- Closes a pool robot's sealed box and carries the pump and the charging port.
- Datum: box rim (z 0), mid-machine; x forward.
- Box: 17 screws outside a 3 mm sealing cord that encloses about 24,000 mm².
- Pump motor: upright, axis x 14, 52 mm across; face at z 41, body 78 mm down from it, four M4 screws on a 38 mm circle. Its 8 mm shaft needs two 18 × 5 mm seals.
- Circuit board below, top at z −48.
- Pump duct: 79 mm drum standing at z 21, three screws on a 47 mm radius, a fourth at x 35, y −66. Water must reach the drum from below.
- Charging socket: x 10, y 62, z 102, M12.
- Two M12 lead sockets, an M12 relief valve, two water-sensing screws.
- Filter basket: lowered in just behind the lid's rear edge, and must not catch on it.
- Hood above: underside at z 109, with a 37 mm hole over the charging socket.
- 0.3 bar outside; 0.5 bar inside at test. 60,000 a year.

The motor's length shapes the lid. Hung from a flat plate it would run into the board, so a 62 mm dome lifts its face by 41 mm and leaves 11 mm below it.

The material is flame-rated PC-ABS, moulded with a 3.5 mm plate. Ribs stiffen it against the test pressure, which lifts it with 0.05 × 24,000 = 1.2 kN, about 70 N per screw.

Twenty ribs round the dome do two jobs: the duct's drum stands on them, and water enters between them. Three bosses and a hollow pillar take the drum's screws. A boss on the crown holds both shaft seals.

A hollow tower brings the charging socket up to its height, with ribs beside the socket's hexagon against turning. Closed all round, the cup in its top would keep up to 7.4 mm of water round the socket, so a slit through its rear wall, down to the cup's floor, drains all but what clings there. The slit is 5 mm wide, like the notches in the lid's rim, and surface tension can hold about 3 mm of water behind it; behind one of 1.6 mm it could hold about 9 mm, and so the whole cupful. The sensing screws stand on 10 mm posts, and the raised rim has drain notches, so a puddle left on the lid can't bridge them.

The part in CadQuery (millimetres):

```python
"""Motor box lid. With the pump motor's ribbed dome, the bracket's pillar and the tower of the charging port. The electrodes stand on posts, over any puddle. Here z counts from the floor, so the box rim lies at z 130."""

import math
import cadquery as cq

DRAFT = 0.6                          # least draft, on ribs, bosses and bores
BOSS, PILOT, CLEAR = 7.4, 2.7, 4.0   # for tapping screws ISO 7049 ST3.5
PILOT_DEPTH = 12
ROOT_R = 1.5                         # inside corners between walls
SIDES = (-1, 1)                      # right, left
LEAD_IN = 30                         # the lean, from upright, of the fins that guide the basket
BOX_Z = 130
BOX_WALL = 3
LID_T = 3.5
BOX_PLAN = [(-15, 60), (18, 121.2), (83, 121.2)]
FLANGE = 13.6
LID_SCREWS = [(-24.6, 0), (-24.6, 28.5), (-24.6, 57), (-6.5, 96), (24, 130.8), (88.6, 126.8), (92.6, 86), (92.6, 48), (92.6, 15)]   # closest in the middle of the long walls
LID_DRAINS = (0, 35, 64, 94, 116)    # notches in the lid's rim, one for each bay between its ribs
SHAFT_D = 8
SEAL_D = 18
LEAD_SOCKETS, VALVE = [(44, 45), (44, 71)], (60, -63)   # for the button's and the light's plug; the relief valve
SOCKET_FLATS = 19
SOCKET_FLANGE = 2
ELECTRODES = [(18, 94), (36, 94)]
ELECTRODE_H = 10
WASHER_SET = 1.2
PUMP_X, PUMP_Z, PUMP_PCD, DOME_R = 14, 171, 38, 31
DRUM_R = 39.6
DRUM_Z = 151
DOME_RIBS = 20
BRACKET, BRACKET_SIZE = (35, -66), (22, 26)   # the drum's bracket is screwed to a hollow pillar of the lid
DUCT_SCREW_R, DUCT_SCREW_ANGLES = 47, (0, 120, 240)
PORT_X, PORT_Y, PORT_Z, TOWER_D, TOWER_TOP = 10, 62, 232, 37.4, 238.2
UP, DOWN = 1, -1


def slope(angle):
    return math.tan(math.radians(angle))


def polar(r, angle):
    return r * math.cos(math.radians(angle)), r * math.sin(math.radians(angle))


def both(points):
    """The points (x, y) on the right and on the left."""
    return [(x, s * y) for x, y in points for s in SIDES]


def pins(points, z, d, length, way=UP, draft=DRAFT):
    """Bosses or cored holes, d across at their start and narrowing by their draft."""
    start, axis = cq.Vector(0, 0, 0), cq.Vector(0, 0, way)
    if draft:
        body = cq.Solid.makeCone(d / 2, d / 2 - length * slope(draft), length, start, axis)
    else:
        body = cq.Solid.makeCylinder(d / 2, length, start, axis)
    return cq.Workplane(origin=(0, 0, z)).pushPoints(points).eachpoint(lambda loc: body.moved(loc), True)


def pilots(points, z, d=PILOT, depth=PILOT_DEPTH):
    """The cored holes for tapping screws, d across half way down, with their lead-in."""
    return pins(points, z, d + depth * slope(DRAFT), depth, DOWN).add(pins(points, z, d + 1.2, 0.6, DOWN, 45))


def pads(points, z, w, h, depth, draft=DRAFT):
    """Ribs, pads or pockets, w by h about the points."""
    return cq.Workplane(origin=(0, 0, z)).pushPoints(points).rect(w, h).extrude(depth, taper=draft)


def box_corners(offset):
    """The corners of the box's inside, with each wall moved out by offset."""
    corners = [cq.Vector(x, -y) for x, y in BOX_PLAN] + [cq.Vector(x, y) for x, y in reversed(BOX_PLAN)]
    normals = [cq.Vector(b.y - a.y, a.x - b.x).normalized() for a, b in zip(corners, corners[1:] + corners[:1])]
    moved = [c + (m + n) * (offset / (1 + m.dot(n))) for c, m, n in zip(corners, normals[-1:] + normals[:-1], normals)]
    return [(c.x, c.y) for c in moved]


def box_slab(offset, z, depth, draft=0.8):
    """The box's outline, offset and carried up from z, or down if depth is negative."""
    corners = box_corners(offset)
    outline = cq.Sketch().polygon(corners + corners[:1]).vertices().fillet(4 + offset)
    slab = cq.Workplane().placeSketch(outline).extrude(abs(depth), taper=draft)
    if depth < 0:
        slab = slab.rotate((0, 0, 0), (1, 0, 0), 180)
    return slab.translate((0, 0, z))


def lid_screws():
    return sorted(set(both(LID_SCREWS)))


def duct_screws():
    return [(PUMP_X + x, y) for x, y in (polar(DUCT_SCREW_R, angle) for angle in DUCT_SCREW_ANGLES)]


def socket_keys(points, z):
    """Two ribs beside each socket's hexagon, which take the torque of its cap or plug."""
    spots = [(x, y + s * (SOCKET_FLATS / 2 + 1.1)) for x, y in points for s in SIDES]
    return pads(spots, z, 10, 2, WASHER_SET + SOCKET_FLANGE - 0.3)


def pillar(z, end, w, h, r):
    """The bracket's pillar, or the room in it, from z up to end."""
    plan = cq.Sketch().rect(w, h).vertices().fillet(r)
    return cq.Workplane(origin=(*BRACKET, z)).placeSketch(plan).extrude(end - z, taper=1)


def pillar_room(wall=BOX_WALL):
    w, h = (size - 2 * wall for size in BRACKET_SIZE)
    return pillar(BOX_Z, DRUM_Z - BOX_WALL, w, h, 4.8 - wall)


top, crown, seat = BOX_Z + LID_T, PUMP_Z + LID_T, PORT_Z - WASHER_SET
pump, port = [(PUMP_X, 0)], [(PORT_X, PORT_Y)]

lid = (
    box_slab(FLANGE, BOX_Z, LID_T)
    .union(pins(pump, top, 2 * DOME_R, crown - top, draft=1))
    .union(pins(pump, crown, SEAL_D + 6.4, 12.5))
    .union(pillar(top, DRUM_Z, *BRACKET_SIZE, 4.5))
    .union(pins(port, top, TOWER_D, TOWER_TOP - top))
)
floors = lid.faces("|Z").filter(lambda f: min(abs(f.Center().z - z) for z in (top, crown)) < 0.01)
roots = [edge for face in floors.vals() for wire in face.innerWires() for edge in wire.Edges()]
lid = lid.newObject(roots).fillet(ROOT_R)

# pilot lip
lip_gap = pads([(-14, 0)], 0, 10, 30, 5, draft=-2).rotate((0, 0, 0), (1, 0, 0), 180).translate((0, 0, BOX_Z))
lid = lid.union(box_slab(-0.25, BOX_Z, -3.5, 1).cut(box_slab(-2.3, BOX_Z - 3.5, 3.5, 1)).cut(lip_gap))

drains = pads([(35, y) for y in sorted({s * y for y in LID_DRAINS for s in SIDES})], top, 130, 5, 6, draft=-2)
rim = (
    box_slab(5.2, top, 5)
    .cut(box_slab(3, top + 5, -5))
    .cut(pads([(-19, 0)], top, 10, 50, 6, draft=-1))
    .cut(drains)
)
lid = lid.union(rim)

# fins lead the basket past the flange
rear = BOX_PLAN[0][0] - FLANGE + 0.05
fin = (
    cq.Workplane("XZ")
    .polyline([(rear, top), (rear + 17, top), (rear + 16.6, top + 16), (rear + 16 * slope(LEAD_IN), top + 16)])
    .close()
    .extrude(2, both=True)
)
for _, y in duct_screws()[1:]:
    lid = lid.union(fin.translate((0, y, 0)).intersect(pads([(rear, y)], top, 40, 2.2, 20)))

lid = lid.union(pins(ELECTRODES, top, 8.4, ELECTRODE_H, draft=1)).union(socket_keys(LEAD_SOCKETS, top))

ribs = pads([(72, 0)], top, 2.2, 249, 6)
for x, y in [(50, 22), (50, -22), (50, -48), (44, -77), (52, 86), (8, 108), (8, -108)]:   # from x to the front rim, at y
    ribs.add(pads([((x + 86.5) / 2, y)], top, 86.5 - x, 2.2, 7))
lid = lid.union(ribs)

dome_ribs = (
    cq.Workplane(origin=(PUMP_X, 0, top))
    .polarArray((DOME_R + DRUM_R) / 2 - 0.8, 180 / DOME_RIBS, 360, DOME_RIBS)
    .rect(DRUM_R - DOME_R + 1.4, 2)
    .extrude(DRUM_Z - top, taper=DRAFT)
)
lid = (
    lid.union(dome_ribs)
    .cut(pillar_room().cut(pins([BRACKET], DRUM_Z, BOSS, PILOT_DEPTH + 3, DOWN)))
    .union(pins(duct_screws(), top, BOSS, DRUM_Z - top))
)

# the pump motor's room, its shaft, seal and screws
lid = (
    lid.cut(pins(pump, BOX_Z, 2 * DOME_R - 6, PUMP_Z - BOX_Z, draft=1))
    .cut(pins(pump, PUMP_Z, 20.2, 2.2, draft=0))
    .cut(pins(pump, PUMP_Z, SHAFT_D + 1, 6, draft=0))
    .cut(pins(pump, PUMP_Z + 5, SEAL_D, 12, draft=0))
    .cut(pins(pump, crown + 12.5, SEAL_D + 1.2, 0.6, DOWN, 45))
    .cut(pins([(PUMP_X + x, y) for x, y in (polar(PUMP_PCD / 2, 45 + 90 * k) for k in range(4))], PUMP_Z, 4.3, LID_T, draft=0))
)

# the cup round the socket; its rim fills the hood's hole but for a gap of about 1 mm; it drains by a slit to the rear, so wide that surface tension can hold back only about 3 mm of water
lid = (
    lid.cut(pins(port, BOX_Z, TOWER_D - 5.4, seat - BOX_Z - 3))
    .cut(pins(port, seat, 12.2, 3, DOWN, 0))
    .cut(pins(port, seat, TOWER_D - 6.8, 8, draft=-1))
    .cut(pads([(PORT_X - TOWER_D / 2, PORT_Y)], seat, 8, 5, 8, draft=-2))
    .union(socket_keys(port, seat))
)

lid = (
    lid.cut(pins(lid_screws(), BOX_Z, CLEAR, LID_T, draft=0))
    .cut(pins([*LEAD_SOCKETS, VALVE], BOX_Z, 12.2, LID_T, draft=0))
    .cut(pins(ELECTRODES, BOX_Z, 3.3, LID_T + ELECTRODE_H, draft=0))
    .cut(pilots(duct_screws(), DRUM_Z, depth=16))
    .cut(pilots([BRACKET], DRUM_Z))
)

result = lid
```
